- Left outrigger of a drone's line tool. It seats a power line beside the sensor and carries the hook that draws it in.
- Datum: tool's sway axis; x aft, y to the right, z up, so this side has negative y.
- Tool flank at y = -42: screws of 2.9 mm at (x, z) = (-2, -370), (19.5, -351), (60, -370), (147, -292).
- Line seat: against a face at y = -124, two M3 screws at x = -56 and -30, z = -260. It takes 50 N.
- Standard 40 × 20 mm servo, shaft at (24, -214), entering from outside.
- Guide rods of 4 mm: two ends run forward from (6, -207) and (5, -199), splayed 8°; two enter crosswise at (-122, -237) and (-14, -256).
- Hook's return spring: anchor at (37, -263), y = -148.
- Rubber bumper, 15 mm: seat at (0, -176, -233), facing outward and 21° up.
- Outdoors, touching live line; 30 a year.

So many seats at odd angles make this a printed piece of PA12, with a conductive coat because it touches the line.

A 12 mm plate at y = -130 carries the seat, servo and guides. Three curved ribs bring its load to the flank. The seat's 50 N acts 76 mm out and 46 mm ahead of the front rib's foot, so the ribs do not share it equally. If the front one, 14 mm with 1.6 mm walls, bore it alone, the lever would be 89 mm: 4.4 N m and 26 MPa, about half of printed PA12's 48 MPa. The other two relieve it, and thin cross-ties join all three. The ribs are hollow for weight, with 4 mm holes near their ends to let the powder out.

Two 4 mm pads meet the flank. Their screw holes are 3.6 mm, so the screws clamp the pads and do not bind, and each can be reached between the ribs with a straight driver.

The servo drops into a pocket with a groove for its lead. Hexagon pockets hold the seat's nuts while it is adjusted. A hollow cone carries the bumper, and a headed peg keeps the spring's loop on.

CAD program (CadQuery, mm):

```python
"""Left jaw."""

import math
import cadquery as cq

LEG_Y = 100
LEG_Z = 490
LEG_UP = 5
LEG_TRAVEL = 74
STRUT_D = 22
RAIL_Z = 470
BALL_X = -36
HALF_W = 42
JAW_Y, JAW_T, JAW_PAD = 130, 12, 4
JAW = [(-150, -239), (-140, -227), (-68, -228), (-45, -250), (-27, -250), (-1, -218), (-22, -198), (-14, -182), (12, -193), (39, -193), (41, -254), (22, -268), (-80, -270), (-102, -251), (-140, -246)]
SEAT_SCREWS = (-20, 6)
SEAT_SCREW_Z = -260
SEAT_NUT_SINK = 5
FENDER_AT, FENDER_D, FENDER_GAP = (132, -250), 18, 0.5  # the lowered legs hold the tool between two bumpers
BUMPER_D = 15
BUMPER_H = 8
RIB_D, RIB_WALL = 14, 1.6
RIBS = [[(-72, JAW_Y, -262), (-44, 109, -326), (10, 47, -359)], [(4, JAW_Y, -260), (21, 110, -330), (46, 47, -361)], [(30, JAW_Y, -259), (80, 100, -281), (132, 47, -292)]]
JAW_SCREWS = [(-2, -370), (19.5, -351), (60, -370), (147, -292)]  # a straight driver reaches each between the ribs
JAW_CLEAR = 3.6  # their holes in the jaw's pads, ISO 273 coarse
GUIDE_D, GUIDE_R, GUIDE_SPLAY = 4, 5, 8
UPPER_GUIDE = [(6, -207), (-113, -154), (-294, 45), (-31, -183), (5, -199)]
LOWER_GUIDE = [(-122, 118, -237), (-122, 141, -237), (-140, 141, -228), (-294, 226, -386), (-14, 147, -256), (-14, 126, -256)]  # it lifts the line over the jaw's nose
HOOK_AT = (24, -214)
RETURN_POST = (37, -263)
RETURN_Y = 148.3
RETURN_PEG = 5
RETURN_D = 9
SERVO_HOLES = [(x, y) for x in (-34.85, 14.65) for y in (-5, 5)]
PILOT = 2.3
GLUE_PLAY = 0.2
SIDES = (-1, 1)


def polar(r, angle, about=(0, 0)):
    return about[0] + r * math.cos(math.radians(angle)), about[1] + r * math.sin(math.radians(angle))


def xz(point, y=0):
    return cq.Vector(point[0], y, point[1])


STANCE = LEG_TRAVEL - LEG_UP
FENDER = cq.Plane(origin=(0, *FENDER_AT), normal=(0, *polar(1, 90 - STANCE)))
FENDER_L = round((cq.Vector(0, LEG_Y, LEG_Z - RAIL_Z) - FENDER.origin).dot(FENDER.zDir) - STRUT_D / 2 - FENDER_GAP - BUMPER_H, 1)


def block(xs, ys, zs):
    middle = (sum(xs) / 2, sum(ys) / 2, sum(zs) / 2)
    return cq.Workplane("XY", origin=middle).box(*(abs(b - a) for a, b in (xs, ys, zs)))


def rod(a, b, d):
    run = cq.Vector(b) - cq.Vector(a)
    return cq.Workplane(cq.Plane(origin=a, normal=run)).circle(d / 2).extrude(run.Length)


def bore(mouth, floor, d, lead=0.5):
    """A hole with a lead-in at its mouth."""
    run = cq.Vector(floor) - cq.Vector(mouth)
    return rod(mouth, floor, d).union(cq.Solid.makeCone(d / 2 + lead, d / 2 - lead, 2 * lead, cq.Vector(mouth), run))


def outline(points, y, radius):
    """A rounded polygon at y, to be extruded toward -y."""
    sketch = cq.Sketch().polygon([*points, points[0]]).vertices().fillet(radius)
    return cq.Workplane("XZ", origin=(0, y, 0)).placeSketch(sketch)


def rib(arc, d):
    return cq.Workplane(cq.Plane(origin=arc.positionAt(0), normal=arc.tangentAt(0))).circle(d / 2).sweep(arc)


def along(depth):
    return FENDER.toWorldCoords((0, 0, depth))


def spot(frame, point):
    return (frame * cq.Location(point)).toTuple()[0]


UPPER_PATH = [xz(p) for p in UPPER_GUIDE]
GUIDE = cq.Location((0, JAW_Y, 0), (0, 0, 1), -GUIDE_SPLAY)

# the right jaw, mirrored at the end
inner, outer, (hx, hz) = JAW_Y - JAW_T / 2, JAW_Y + JAW_T / 2, HOOK_AT
jaw = outline(JAW, JAW_Y, 3).extrude(JAW_T / 2, both=True).faces("|Y").edges().chamfer(1)

arcs = [cq.Edge.makeThreePointArc(*(cq.Vector(p) for p in points)) for points in RIBS]
for arc, (_, _, (x, _, z)) in zip(arcs, RIBS):
    jaw = jaw.union(rib(arc, RIB_D))
    jaw = jaw.union(rod((x, HALF_W, z), (x, HALF_W + 9, z), RIB_D + 4))
jaw = jaw.union(rod(RIBS[1][1], RIBS[2][1], 9))
jaw = jaw.union(rod(RIBS[0][1], RIBS[1][1], 7))
for arc in arcs:
    hollow = cq.Edge.makeThreePointArc(*(arc.positionAt(at) for at in (0.12, 0.5, 0.88)))
    jaw = jaw.cut(rib(hollow, RIB_D - 2 * RIB_WALL))
    for at in (0.04, 0.96):
        start = hollow.positionAt(at)
        inward = (hollow.arcCenter() - start).normalized()
        jaw = jaw.cut(rod(start, start + inward * (RIB_D / 2 + 1), 4))  # lets the powder out

for pad in ([(-7, -375), (65, -375), (65, -346), (-7, -346)], [(121, -303), (153, -303), (153, -281), (121, -281)]):
    jaw = jaw.union(outline(pad, HALF_W, 5).extrude(-JAW_PAD))
for at in JAW_SCREWS:
    jaw = jaw.cut(rod(xz(at, HALF_W), xz(at, HALF_W + JAW_PAD), JAW_CLEAR))

pod = [(hx - 12.5, hz - 33), (hx + 12.5, hz - 33), (hx + 12.5, hz + 12.5), (hx - 12.5, hz + 12.5)]
jaw = (
    jaw.union(outline(pod, inner, 3).extrude(17))  # servo pod
    .cut(block((hx - 10.3, hx + 10.3), (outer + 2, outer - 27.2), (hz - 30.6, hz + 10.4)))
    .cut(block((hx + 5, hx + 14), (inner - 17, outer - 16), (hz - 30.6, hz - 18)))  # its lead, and the groove that this slides down
    .cut(block((hx, hx + 13), (outer - 17, outer), (hz - 27.5, hz - 20.5)))
    .cut(block((hx - 11, hx + 11), (outer, outer + 4), (hz - 39, hz + 18)))
)
for x, y in SERVO_HOLES:
    jaw = jaw.cut(bore((hx + y, outer, hz + x), (hx + y, outer - 9, hz + x), PILOT, 0.3))

jaw = jaw.cut(outline([(-104, -236), (-72, -236), (-62, -247), (-66, -251), (-86, -251)], outer, 2).extrude(8))
jaw = jaw.cut(
    cq.Workplane("XZ", origin=(0, outer, 0))
    .pushPoints([(BALL_X + x, SEAT_SCREW_Z) for x in SEAT_SCREWS])
    .polygon(6, 2 * 2.85 / math.cos(math.radians(30)))
    .extrude(SEAT_NUT_SINK)
)
for x in SEAT_SCREWS:
    jaw = jaw.cut(rod((BALL_X + x, inner, SEAT_SCREW_Z), (BALL_X + x, outer, SEAT_SCREW_Z), 3.2))

jaw = (
    jaw.union(cq.Workplane(obj=cq.Solid.makeCone(FENDER_D / 2, BUMPER_D / 2, FENDER_L, FENDER.origin, FENDER.zDir)))
    .cut(rod(along(4), along(FENDER_L - 8), BUMPER_D - 3))
    .cut(rod(along(-12), along(5), 4))  # lets the powder out
    .cut(bore(along(FENDER_L), along(FENDER_L - 9), PILOT, 0.3))
)

for end, toward in ((UPPER_PATH[0], UPPER_PATH[1]), (UPPER_PATH[-1], UPPER_PATH[-2])):
    jaw = jaw.cut(rod(spot(GUIDE, end), spot(GUIDE, end + (toward - end).normalized() * 34), GUIDE_D + GLUE_PLAY))
for (x, y, z), (_, bend, _) in (LOWER_GUIDE[:2], LOWER_GUIDE[:-3:-1]):
    jaw = jaw.union(rod((x, y - 2, z), (x, bend - GUIDE_R, z), GUIDE_D + 7))
    jaw = jaw.cut(bore((x, bend - GUIDE_R, z), (x, y, z), GUIDE_D + GLUE_PLAY))

sx, sz = RIBS[2][0][0], RIBS[2][0][2]
dx, dz = RETURN_POST[0] - sx, RETURN_POST[1] - sz
jaw = jaw.union(
    cq.Workplane("XZ", origin=(0, outer, 0))
    .center(sx, sz)
    .slot2D(2 * math.hypot(dx, dz) + 9, 9, math.degrees(math.atan2(dz, dx)))
    .extrude(JAW_T / 2)
)
collar, head = (RETURN_Y + s * (RETURN_D / 2 + 0.2) for s in SIDES)
for d, start, stop in ((8, outer, collar), (RETURN_PEG, collar, head), (6.4, head, head + 1.8)):
    jaw = jaw.union(rod(xz(RETURN_POST, start), xz(RETURN_POST, stop), d))

result = jaw.mirror("XZ")
```
